A cup frame turns in front of a fixed disc, and vacuum tubes cross from one to the other. It must be able to make one whole turn, 180° each way from its middle position, but no more. A fixed peg alone would cost some of that turn, so we want a loose stop that tips over. Design it.

Datum is the turning axis. The stop pivots on a 19.8 mm pin, 100 mm below it. A 15.9 mm peg on the frame travels at 60 mm radius and starts at the top. Two more such pegs stand on the disc, 29 mm from the pivot and 57.6° to either side of the line to the axis.

Disc and frame are 12 mm apart, with a 60 mm spindle on the axis. An operator pushing the frame too far puts 240 N m on the stop. It gets rain and grit, and has no lubrication. 200 a year.

The travelling peg should come to rest straight above the pivot from both directions. So the stop is a short arm that the peg pushes over until it lies against a disc peg.

The arm is 16 mm wide. Tipped by 24.3°, it touches the disc peg on one flank, while the frame's peg is still 0.5 mm short of the other at the half-turn point. So the frame reaches its full half turn, and stops about 0.5° past it. It reaches 62 mm from the pivot, well past the peg's path at 40 mm, and still clears the spindle by 8 mm. The hub is 36 mm across, 3 mm clear of the disc pegs, with a 20 mm hole for the pin, which is welded in.

240 N m at 60 mm radius is 4 kN, or 4.4 kN square to the tipped arm. It acts 12 mm beyond the disc peg, so the arm bends with about 54 N m, or 132 MPa in 9.53 mm plate. Laser-cut S355 is ample. The thickness leaves about 2.5 mm of the gap, which paint and grit need.

The model, in build123d:

```python
"""Turn dog. The frame's peg swings it over against a peg of the disc, so that the frame makes a whole turn and no more.

The origin is the dog's pivot, not the turning axis; untipped, the arm points along +Y to that axis, 100 mm away.
"""

from build123d import *

T10 = 9.53
DOG_D = 20
DOG_HUB = 36
DOG_W = 16
DOG_LONG = 54
UP = (0, 0, 1)


def plate(sketch, thickness, *drilled):
    """A flat piece with through holes, each set given as (diameter, centres)."""
    with BuildPart() as piece:
        extrude(sketch, amount=thickness, dir=UP)
        for diameter, centres in drilled:
            with Locations(*centres):
                Hole(diameter / 2)
    return piece.part


with BuildSketch() as dog:
    Circle(DOG_HUB / 2)
    SlotCenterPoint((0, DOG_LONG / 2), (0, DOG_LONG), DOG_W)

result = plate(dog.sketch, T10, (DOG_D, [(0, 0)]))
```
